The forearm tube needs an end that couples to the first wrist housing. Zero is the housing's port face; heights run toward the forearm.

The port has a 54 bore, 7 deep. Eight M3 hexagon screws already stand in it, on a 62 circle at 22.5° and every 45° on. Their washers are 6 across, and washer and head together are 2.5 high. They are tightened from the side with a flat spanner, to about 2.1 kN each. A radial M3 screw at 0°, 4.5 behind the port face, locks the angle.

Two seal rings then fill the side gap from 1.2 to 8.5; they are 75 outside and the inner one has a 70.6 bore. The tube, 75 outside with a 69.5 bore, starts at 10 and is bonded. Its M3 clocking screw is at 16.5 and 135°.

Cables pass through the middle. Bending or twist reaches 41 N m. Volume: 3,000 a year.

Since the screws are already in place, this part has to pass over their heads. I give its 3 mm flange eight keyholes: 6.8 wide ends for the washers, then 3.4 slots. A 15° twist brings the screws home. Their clamp holds 8 × 2,100 × 0.12 × 31 mm = 62 N m, against 41.

A pilot skirt of 53.94 enters the port, with a 3.2 notch for the lock screw. Behind the flange the body narrows to a 53 neck, which leaves 5.5 mm of height for the heads and the spanner. The neck's bore is 45 for the cables. It carries 41,000 / 7,020 = 6 MPa.

The flange's edge steps to 70.4 to centre the inner seal ring, and a 75 shoulder at 8.5 backs the outer one. Beyond it an 18 mm spigot of 69.4 is bonded into the tube and tapped M3.

All round features share one axis, so it is turned from thick 6061-T6 tube, then milled and drilled.

The model, in build123d:

```python
"""Forearm end ring."""

from math import hypot
from build123d import *

class Sizes:
    """A named set of sizes."""

    def __init__(self, **sizes):
        self.__dict__.update(sizes)


LARGE = Sizes(
    name="Large", d=116, port_d=115, out=65.2, port=70.65, mouth=7.2, slide=1.6, blend=11, port_deep=46,
    rim=104, slope=19, crown=127.5, crown_tilt=3, crown_r=46, bead=3.5, lid_seat=121.1,
    m=4, pcd=100, clock=(30, 60, 90, 120, 150, 210, 240, 270, 300, 330), twist=11.5,  # the coupling
    washer=8, washer_t=0.8, coupling_length=10, pilot=88, hub=89, lock_length=16,
    gear=25, gear_d=110, gear_pcd=102, gear_screws=12, gear_length=35,  # strain wave unit
    spline_d=85, spline_pcd=77, spline_screws=16, spline_length=25, spline_head=3.5, brim_bore=90, roller=7,
    spline=10, race=20, brim=41, plate=44, seat=50,  # heights in the gear
    bearing="6805", shaft=25, bearing_d=37, bearing_w=7, bearing_split=29, preload=(36.6, 20.4, 0.5, 1.3), preload_gap=0.9, grip=0.03,
    shaft_bore=19.5, cam_seat=28, collar=32, hub_seat=23, disc_seat=22, lip_seat=28, lip_w=4, tube=18, tube_bore=15, tube_grip=0.06,
    stator=85, stack=15, coil=5.5, coil_gap=1, gap_d=63, stator_rim=2.2, rotor_bore=51, torque=1.65, amps=8.9,  # frameless motor
    star=79.5, star_t=1.5, star_bore=30, star_root=18.5, star_knee=38, star_tip=45, spokes=2, spoke=(8, 4, 1.8), spoke_fillet=10, spoke_spread=29,  # brake star
    wave=1.6, wave_d=38, waves=3, wave_t=0.5, wave_free=3.2, wave_force=140,  # its nested washers: the joint slips at 175 to 235 N m
    clip_t=1.5, clip_groove=28.6, clip_w=3.5, clip_lug=5, clip_edge=2.1,  # DIN 471
    brake_at=210, pin_r=48, pin=5, pin_deep=17.5, pin_collar=10, pin_neck=3.5, solenoid_r=45, stroke=3,
    board=89, board_d=107, board_hole=28, post_r=49.5, posts=(45, 135, 225, 315), post_w=8,
    disc=76, key_at=234, head_at=180, ring=40, reader_at=90, ribs=(60, 75, 90, 105, 120, 240, 255, 270, 285, 300),
    plug_r=45.5, shaft_plug=-25, port_plug=25, motor_plug=154, leads_at=112, reader_plug=(14, 35.5), horn_r=3, notch_r=50.5, trunk=4.2,
    rated=108, peak=150,  # 1.65 N m x 101 x 0.65, which is also the gear's limit for the average torque
)
SMALL = Sizes(
    name="Small", d=75, port_d=74.2, out=47.3, port=47.35, mouth=8.5, slide=2.6, blend=9, port_deep=29,
    rim=72.5, slope=21, crown=103, crown_tilt=0, crown_r=29, bead=4.5, lid_seat=96.1,
    m=3, pcd=62, clock=tuple(22.5 + 45 * k for k in range(8)), twist=15,  # the coupling
    washer=6, washer_t=0.5, coupling_length=8, pilot=54, hub=53, lock_length=12,
    gear=14, gear_d=70, gear_pcd=64, gear_screws=8, gear_length=25,  # strain wave unit
    spline_d=50, spline_pcd=44, spline_screws=8, spline_length=16, spline_head=1.5, brim_bore=56, roller=4,
    spline=7, race=13, brim=28, plate=30.5, seat=34.5,  # heights in the gear
    bearing="6802", shaft=15, bearing_d=24, bearing_w=5, bearing_split=18.1, preload=(23.7, 14.3, 0.4, 0.9), preload_gap=0.65, grip=0.022,
    shaft_bore=11, cam_seat=17, collar=20, hub_seat=14, disc_seat=13, lip_seat=18, lip_w=3, tube=10, tube_bore=8, tube_grip=0.03,
    stator=50, stack=8, coil=4, coil_gap=2, gap_d=35, stator_rim=1.6, rotor_bore=26, torque=0.25, amps=1.4,  # frameless motor
    star=54.5, star_t=1.5, star_bore=18, star_root=12, star_knee=23, star_tip=27, spokes=4, spoke=(5.5, 3.2, 1.8), spoke_fillet=4, spoke_spread=25,  # brake star
    wave=1.55, wave_d=25, waves=2, wave_t=0.25, wave_free=3, wave_force=55,  # its nested washers: the joint slips at 30 to 41 N m
    clip_t=1.2, clip_groove=17, clip_w=2.4, clip_lug=3.9, clip_edge=1.5,  # DIN 471
    brake_at=225, pin_r=29.5, pin=4, pin_deep=12, pin_collar=9, pin_neck=2.5, solenoid_r=26.5, stroke=2.5,
    board=63, board_d=68, board_hole=18, post_r=30.8, posts=(67.5, 180, 292.5), post_w=6,
    disc=38, key_at=160, head_at=122, ring=22, reader_at=180, ribs=(),
    plug_r=27, shaft_plug=262, port_plug=40, motor_plug=-45, leads_at=-11, reader_plug=(-24, -8), horn_r=1.7, notch_r=31.5, trunk=2.2,
    rated=11, peak=28,
)
BOND = 0.05
PILOT_F7 = 0.06
SKIRT, FLANGE_T, FLANGE_LIP, FLANGE_FACE = 6.5, 3, 1.2, -2  # coupling flange: depth of its skirt, thickness, height of its full-width edge, face inside the skirt
LOCK_NOTCH = 3.2
LOCK_DEEP = 4
KEY_SLOT = {3: 3.4, 4: 4.4}
SLIDE_T = 0.7
SLIDE_PLAY = 0.2
BAND_T = 1.5
BOARD_T = 1.6
STANDOFF = 15
LID_STANDOFF = 10
COVER_T = 1.5
SHIM_T = 0.5
FORE_D = 75
FORE_WALL = 3
SPIGOT = 18
FORE_SCREW = 16.5
FORE_SCREW_AT = 135
DOWN = (Align.CENTER, Align.CENTER, Align.MAX)
CUT = Mode.SUBTRACT
for _j in (LARGE, SMALL):
    _j.stack_from = _j.seat + _j.coil_gap + _j.coil
    _j.stack_to = _j.stack_from + _j.stack
    _j.sleeve = _j.stack_to + 2  # top of the stator's sleeve
    _j.clip = _j.star + _j.star_t + _j.wave + (_j.waves - 1) * _j.wave_t + SHIM_T
    _j.parts = _j.board + BOARD_T
    _j.cover = _j.parts + STANDOFF
    _j.lid_boss = _j.cover + COVER_T + LID_STANDOFF
    _j.cap = _j.star + _j.star_t + 2  # top of the released brake pin
    _j.gear_clock = tuple((k + 0.5) * 360 / _j.gear_screws for k in range(_j.gear_screws))
    _j.spline_clock = tuple((k + 0.5) * 360 / _j.spline_screws for k in range(_j.spline_screws))


def spun(angle):
    return Rot(0, 0, angle)


def around(r, angles, z=0):
    return [spun(a) * Pos(r, 0, z) for a in angles]


def corners(profile):
    """(radius, z) of a closed turned profile, given as (diameter, z) or (diameter, z, chamfer)."""
    out = []
    for before, here, after in zip(profile[-1:] + profile[:-1], profile, profile[1:] + profile[:1]):
        r, z = here[0] / 2, here[1]
        if len(here) == 2:
            out.append((r, z))
            continue
        for other in (before, after):
            dr, dz = other[0] / 2 - r, other[1] - z
            out.append((r + here[2] * dr / hypot(dr, dz), z + here[2] * dz / hypot(dr, dz)))
    return out


def half_section(profile):
    with BuildSketch(Plane.XZ) as section:
        Polygon(*corners(profile), align=None)
    return section.sketch


def ring_seat(j):
    return j.d - 2 * (BAND_T + SLIDE_T) - SLIDE_PLAY


def coupling_profile(j):
    """Pilot skirt and rim of a coupling flange, from the skirt's bore round to the back of the rim."""
    return [(j.pilot - 3, -SKIRT), (j.pilot - PILOT_F7, -SKIRT, 0.5), (j.pilot - PILOT_F7, 0), (j.d - 0.4, 0, 0.2),
            (j.d - 0.4, FLANGE_LIP), (ring_seat(j), FLANGE_LIP), (ring_seat(j), FLANGE_T)]


def keyhole_d(j):
    return j.washer + 0.8


def keyholes(j):
    """Heads and washers pass the wide ends; a twist brings the shanks to the narrow ones."""
    with BuildSketch() as holes:
        for angle in j.clock:
            with BuildLine(mode=Mode.PRIVATE):
                way = CenterArc((0, 0), j.pcd / 2, angle, -j.twist)
            SlotArc(way, KEY_SLOT[j.m])
        with Locations(around(j.pcd / 2, [a - j.twist for a in j.clock])):
            Circle(keyhole_d(j) / 2)
    return holes.sketch


def lock_notch(j):
    """Through the pilot skirt, for the alignment screw's tip."""
    with BuildSketch(Plane.XY.offset(-SKIRT)) as notch:
        with Locations((j.pilot / 2 - 1, 0)):
            Rectangle(4, LOCK_NOTCH)
    return notch.sketch


def fore_bore():
    return FORE_D - 2 * FORE_WALL + 0.5


def fore_plug():
    return fore_bore() - 2 * BOND


def fore_screw_place():
    """In the frame of wrist 1's port face."""
    return spun(FORE_SCREW_AT) * Pos(FORE_D / 2 - 0.2, 0, FORE_SCREW) * Rot(0, 90, 0)


def end_ring_profile():
    j, plug = SMALL, fore_plug()
    top = j.mouth + 1.5 + SPIGOT
    return coupling_profile(j) + [(j.hub, FLANGE_T), (j.hub, j.mouth), (FORE_D, j.mouth), (FORE_D, j.mouth + 1.5), (plug, j.mouth + 1.5),
                                  (plug, top, 0.8), (plug - 9, top, 0.5), (plug - 9, j.mouth + 4), (j.hub - 8, j.mouth + 4, 0.5),
                                  (j.hub - 8, FLANGE_FACE, 0.5), (j.pilot - 3, FLANGE_FACE)]


with BuildPart() as ring:
    revolve(half_section(end_ring_profile()), Axis.Z)
    extrude(keyholes(SMALL), FLANGE_T, mode=CUT)
    extrude(lock_notch(SMALL), LOCK_DEEP, mode=CUT)
    with Locations(fore_screw_place()):
        Cylinder(1.5, 9, align=DOWN, mode=CUT)

result = ring.part
```
